- Fixes the housing of a car's overvoltage relay to a flat panel and leads about 2 W of its heat there.
- Housing: a can of 0.6 mm aluminium, 32 mm wide. Its underside is flat to 14 mm each side of the centre line. A lid on one end reaches 1.5 mm below that underside and must not touch the panel.
- Panel: two M5 screws, 22 mm each side of the centre line, driven from above. Each head needs 5 mm round its axis.
- Room: 62 mm across the unit.
- Load: 100 N along the can, either way, from plugging. It acts 17.5 mm above the can's underside.
- Surroundings: -40 to +85 °C, vehicle vibration, splashes.
- Quantity: 50,000 a year.

On a flat 1.5 mm strip the lid would just touch the panel. So the middle is raised by 1.2 mm, which leaves 1.2 mm under the shut lid.

The step has little room. It begins 13.1 mm from the centre line, under the can's flat, and ends at 16.2 mm, short of the screw head's edge at 17 mm. The 5.5 mm holes then lie 3 mm from the bend, about twice the thickness, so bending does not pull them out of round.

I stamp it from 5052-H32 aluminium in a progressive die. It spot welds to the aluminium can, conducts the heat and bends to an inside radius of 1.5 mm.

The strip is 1.5 mm thick, 15 mm wide and 55 mm long. Plugging acts 19.45 mm above the middle of the ears' thickness. It twists each ear with 50 x 19.45 = 973 N mm, or 973 / (15 x 1.5² / 3) = 86 MPa of shear. Yield in shear is about 110 MPa, so the ears carry the full 100 N.

A 1.2 mm strip with a 1.5 mm step would hold the can at the same height, but the shear would be 50 x 19.6 / (15 x 1.2² / 3) = 136 MPa. Its ears would yield at about 80 N and miss the full 100 N unless a hand supported the unit.

CAD program (build123d, mm):

```python
"""Bracket. X runs along the can, Y across it from the centre line, and Z up from the panel; the can's underside lies at Z = 2.7."""

from math import radians, tan
from build123d import *

EAR_T, EAR_W, EAR_SPAN, EAR_CLIP = 1.5, 15, 55, 1.5
EAR_HOLE = 5.5
EAR_PITCH = 44
JOGGLE, JOGGLE_AT, JOGGLE_ANGLE = 1.2, 13.8, 35


def strip(points, thickness, radius):
    """The edge of a bent strip, from the corners of its middle line."""
    with BuildSketch(mode=Mode.PRIVATE) as edge:
        with BuildLine():
            FilletPolyline(*points, radius=radius + thickness / 2)
        trace(line_width=thickness)
    return edge.sketch


EAR_LINE = [(JOGGLE_AT, JOGGLE + EAR_T / 2), (JOGGLE_AT + JOGGLE / tan(radians(JOGGLE_ANGLE)), EAR_T / 2), (EAR_SPAN / 2, EAR_T / 2)]
BRACKET_LINE = [(-y, z) for y, z in EAR_LINE[::-1]] + EAR_LINE

with BuildPart() as bracket:
    with BuildSketch(Plane.YZ):
        add(strip(BRACKET_LINE, EAR_T, EAR_T))
    extrude(amount=EAR_W / 2, both=True)
    chamfer([e for e in bracket.edges().filter_by(Axis.Z) if abs(e.center().Y) > EAR_PITCH / 2], EAR_CLIP)
    with GridLocations(0, EAR_PITCH, 1, 2):
        Hole(EAR_HOLE / 2)

result = bracket.part
```
